Liner for the right wall of a rock crusher's chamber, 60 a year. It also clamps the fixed jaw plate. Datums: the wall's inner face, the jaw plate's upright lip face, the sole.

In front it bears on that lip face. Behind, it bears on a wedge 31.75 thick. The wedge's edge lies on a line that runs down and forward, 20 degrees off upright, from a point 420 back and 730 up, and it overhangs by 15 degrees. A stud stands 462 back and 21 off the wall. Its spring pack, 40 across, presses down with 37 kN on a seat 807 up. The stud's anchor tops out at 730. Beside the ear and the springs, the moving jaw plate passes 45 off the wall.

Allow 25 of sinking. A ledge reaches 44.2 back with its top at 60. Ledge and wedge have 10 mm fillet welds. The rock's face is 40 off the wall; the wall ends at 1045, and rock arrives from above. Two people change it by hoist. We don't pour manganese steel.

Pressed down, the plate wedges itself between lip and slope, so no bolt head faces the rock. Friction ignored, 37 kN becomes 37 / tan 20° = 102 kN on the jaw plate.

It is sand-cast flat in 42CrMo4, then milled on its back, both seating edges and the ear, hardened to 45 HRC and ground. The slanting edge is cut back by 15 degrees to fit under the wedge, and bevelled by 16 at the wall to clear the weld.

The ear, 52 high and 40 thick, takes the springs 42 mm out: 37 000 × 42 / (40 × 52² / 6) = 86 MPa at its root. Its underside lies at 755, which leaves the 25 of sinking. The foot is notched, because it would otherwise land on the ledge.

The plate reaches up to 1166, above the wall, and its head thins to 28 to lead rock in. A D-shaped hole near the top takes the sling for about 110 kg. Left sharp on the ground back, the hole's rim and the plate's top edge could cut a textile sling, so a hand grinder rounds both by 4 there, like the cast rims in front. Most textile slings are thicker than 4, and for them such an edge still counts as sharp. So the sling is a chain: one of 6 mm in grade 8 carries 1120 kg, and over sharp edges still half of that.

CAD program (FreeCAD, mm):

```python
"""Right cheek plate."""

import FreeCAD as App
import Part
from FreeCAD import Vector
from math import radians, sqrt, tan

T51 = 50.8
DRAFT, POCKET_DRAFT, STOCK, CAST_R, EDGE_R = 1.2, 3, 5, 6, 4
WALL_IN = 340
WELD_LEG = 10
WELD_ROOM = 6
FRONT_Y = 202
FRONT_TOP = 980
BED_Y = FRONT_Y + T51
LEDGE_W = 76.2  # carries the fixed plate
NIP = 20
FEED_W = 600
FIXED_L = 920
FIXED_LIP_T = 32
FIXED_BOTTOM = FRONT_TOP - FIXED_L
DOVETAIL = 15
LINER_BEVEL = WELD_LEG + WELD_ROOM
CHEEK_T = WALL_IN - FEED_W / 2
CHEEK_Y, CHEEK_W, CHEEK_TOP, CHEEK_FRONT_R, CHEEK_REAR_R = BED_Y + FIXED_LIP_T, 420, 1166, 85, 25
CHEEK_HEAD_T = 28
CHEEK_KNEE, CHEEK_BOTTOM, CHEEK_RAMP, CHEEK_TOE_R, CHEEK_KNEE_R = 730, 70, (905, 965), 15, 40
GRIP_Y, GRIP_Z, GRIP_W, GRIP_H = 490, 1100, 150, 63
CHEEK_RUN_OUT = 10
CHEEK_EAR_Z, CHEEK_EAR_L, CHEEK_EAR_H, CHEEK_EAR_R, CHEEK_EAR_HOLE, CHEEK_SCREW_AT, CHEEK_PAD_L = 755, 66, 52, 10, 24, 42, 44  # beside the moving plate
CHEEK_SCREW_OFF = 21
CHEEK_DRAW = 25
CHEEK_NOTCH = LEDGE_W - FIXED_LIP_T + LINER_BEVEL, FIXED_BOTTOM + CHEEK_DRAW + LINER_BEVEL - CHEEK_BOTTOM  # clears the ledge and its welds over the whole draw
SPOT = 2


def slope(run, angle):
    return run * tan(radians(angle))


CHEEK_EDGE = App.Placement(Vector(CHEEK_W, CHEEK_KNEE - CHEEK_BOTTOM, 0), App.Rotation(Vector(0, 0, 1), -NIP))  # y runs up the left plate's slanting edge
SCREW_IN_CHEEK = Vector(CHEEK_W + CHEEK_SCREW_AT, CHEEK_EAR_Z + CHEEK_EAR_H - CHEEK_BOTTOM, CHEEK_SCREW_OFF)


def outline(points, inset=0):
    """A counterclockwise polygon; a third number rounds that corner. Only a fully rounded one takes an inset."""
    corners = []
    for i, point in enumerate(points):
        before, at, after = [Vector(p[0], p[1], 0) for p in (points[i - 1], point, points[(i + 1) % len(points)])]
        if len(point) < 3:
            corners.append([at])
            continue
        a, b = (at - before).normalize(), (after - at).normalize()
        na, nb = Vector(-a.y, a.x, 0), Vector(-b.y, b.x, 0)
        r = point[2]
        side = r if a.cross(b).z > 0 else -r
        centre = at - a * (r * tan(a.getAngle(b) / 2)) + na * side
        corners.append([centre + n * (inset - side) for n in (na, (na + nb).normalize(), nb)])
    edges = []
    for i, corner in enumerate(corners):
        if len(corner) == 3:
            edges.append(Part.Arc(*corner).toShape())
        edges.append(Part.LineSegment(corner[-1], corners[(i + 1) % len(corners)][0]).toShape())
    return Part.Wire(edges)


def grip_outline(inset=0):
    """A bow below a straight top, with rounded corners."""
    y, z = GRIP_Y - CHEEK_Y, GRIP_Z - CHEEK_BOTTOM
    bow_r = (GRIP_W ** 2 / 4 + GRIP_H ** 2) / (2 * GRIP_H)
    bow = Vector(y, z - GRIP_H + bow_r, 0)
    run = sqrt((bow_r - CAST_R) ** 2 - (bow.y - z + CAST_R) ** 2)
    left, right = Vector(y - run, z - CAST_R, 0), Vector(y + run, z - CAST_R, 0)
    to_left, to_right, up = (left - bow).normalize(), (right - bow).normalize(), Vector(0, 1, 0)
    bow_r, r = bow_r - inset, CAST_R - inset
    edges = [
        Part.Arc(bow + to_left * bow_r, bow - up * bow_r, bow + to_right * bow_r),
        Part.Arc(right + to_right * r, right + (to_right + up).normalize() * r, right + up * r),
        Part.LineSegment(right + up * r, left + up * r),
        Part.Arc(left + up * r, left + (to_left + up).normalize() * r, left + to_left * r),
    ]
    return Part.Wire([edge.toShape() for edge in edges])


def across(wire, x0, x1):
    """Extrudes a side view from x0 to x1."""
    face = Part.Face(wire)
    face.Placement = App.Placement(Vector(x0, 0, 0), App.Rotation(Vector(0, 1, 0), Vector(0, 0, 1), Vector(1, 0, 0)))
    return face.extrude(Vector(x1 - x0, 0, 0))


def drafted(profile, up, down, angle=DRAFT):
    """Lofts a profile on the parting to both sides, with draft; a hole takes a negative angle."""
    parting = CHEEK_HEAD_T / 2
    halves = []
    for amount in (up, -down):
        near = profile(0).translated(Vector(0, 0, parting))
        far = profile(slope(abs(amount), angle)).translated(Vector(0, 0, parting + amount))
        halves.append(Part.makeLoft([near, far], True, True))
    return halves[0].fuse(halves[1]).removeSplitter()


def cheek_casting():
    """The left one. Its head is thinner and leads the rock in; the back, both seating edges and the top of the ear have stock."""
    top, knee = CHEEK_TOP - CHEEK_BOTTOM, CHEEK_KNEE - CHEEK_BOTTOM - slope(STOCK, 90 - NIP)
    back = CHEEK_HEAD_T / 2 + STOCK
    low, high = (height - CHEEK_BOTTOM for height in CHEEK_RAMP)
    ear = [(*at, CHEEK_EAR_R) for at in ring_section(CHEEK_W, CHEEK_W + CHEEK_EAR_L, CHEEK_EAR_Z - CHEEK_BOTTOM, SCREW_IN_CHEEK.y + SPOT)]
    long, tall = CHEEK_NOTCH
    foot = [(*at, CHEEK_TOE_R) for at in ((-STOCK, tall), (long, tall), (long + tall, 0), (CHEEK_W - slope(knee, NIP), 0))]
    plate = [*foot, (CHEEK_W, knee, CHEEK_KNEE_R), *ear, (CHEEK_W, top, CHEEK_REAR_R), (-STOCK, top, CHEEK_FRONT_R)]
    side = [(-top, -STOCK), (2 * top, -STOCK), (2 * top, CHEEK_HEAD_T), (high, CHEEK_HEAD_T, CHEEK_KNEE_R), (low, CHEEK_T, CHEEK_KNEE_R), (-top, CHEEK_T)]

    part = drafted(lambda inset: outline(plate, inset), CHEEK_T, back)
    part = part.common(across(outline(side), -CHEEK_W, 2 * CHEEK_W)).removeSplitter()
    part = part.cut(drafted(grip_outline, CHEEK_T, back, -POCKET_DRAFT)).removeSplitter()
    # the rims of the front, without the smooth lines that cross the whole plate at the ramp
    rims = [e for e in part.Edges
            if min(v.Z for v in e.Vertexes) > CHEEK_HEAD_T - 1 and e.BoundBox.XLength < CHEEK_W]
    return part.makeFillet(EDGE_R, rims)


def cheek_seat():
    """Across the slanting edge: a bevel that clears the wedge's weld, and the dovetail that bears on the wedge."""
    ridge = LINER_BEVEL / (1 + slope(1, DOVETAIL))
    return [(-LINER_BEVEL - STOCK, -STOCK), *[(-slope(z, DOVETAIL), z) for z in (ridge, CHEEK_T + STOCK)]]


def make_left_cheek_plate():
    """The spring pack on its ear presses it down between the fixed plate's lip and the wall's wedge; the origin is on the faces of wall and lip, 70 above the sole, and y points up."""
    seat = [Vector(x, -CHEEK_TOP, z) for x, z in (*cheek_seat(), (CHEEK_T, CHEEK_T + STOCK), (CHEEK_T, -STOCK))]
    edge_cut = Part.Face(Part.makePolygon(seat + seat[:1])).extrude(Vector(0, 2 * CHEEK_TOP, 0))
    edge_cut = edge_cut.transformed(CHEEK_EDGE.toMatrix())
    # it stops short of the ear
    edge_cut = edge_cut.common(Part.makeBox(3 * CHEEK_TOP, CHEEK_TOP + CHEEK_EDGE.Base.y + CHEEK_RUN_OUT, 3 * CHEEK_T,
                                            Vector(-CHEEK_TOP, -CHEEK_TOP, -CHEEK_T)))

    part = cheek_casting()
    # the back's top edge and the rim of the hole are rounded, since the sling runs over them
    brink = CHEEK_TOP - CHEEK_BOTTOM - slope(CHEEK_HEAD_T / 2, DRAFT)
    back = [(-CHEEK_TOP, 0), (brink, 0, EDGE_R), (brink + slope(2 * CHEEK_T, POCKET_DRAFT), 2 * CHEEK_T), (-CHEEK_TOP, 2 * CHEEK_T)]
    part = part.common(across(outline(back), 0, 2 * CHEEK_W))
    rim = [e for e in part.Edges
           if all(v.Z < 1 and v.Y > GRIP_Z - GRIP_H - CHEEK_BOTTOM and abs(v.X - GRIP_Y + CHEEK_Y) < GRIP_W / 2 for v in e.Vertexes)]
    part = part.makeFillet(EDGE_R, rim)
    part = part.cut(edge_cut)
    part = part.cut(Part.makeBox(CHEEK_PAD_L, CHEEK_T, 2 * CHEEK_T, SCREW_IN_CHEEK - Vector(CHEEK_PAD_L / 2, 0, CHEEK_T)))
    part = part.cut(Part.makeCylinder(CHEEK_EAR_HOLE / 2, CHEEK_EAR_H + STOCK, SCREW_IN_CHEEK, Vector(0, -1, 0)))
    return part.removeSplitter()


def ring_section(r0, r1, z0, z1):
    return [(r0, z0), (r1, z0), (r1, z1), (r0, z1)]


result = make_left_cheek_plate().mirror(Vector(0, 0, 0), Vector(0, 0, 1))
Part.show(result)
```
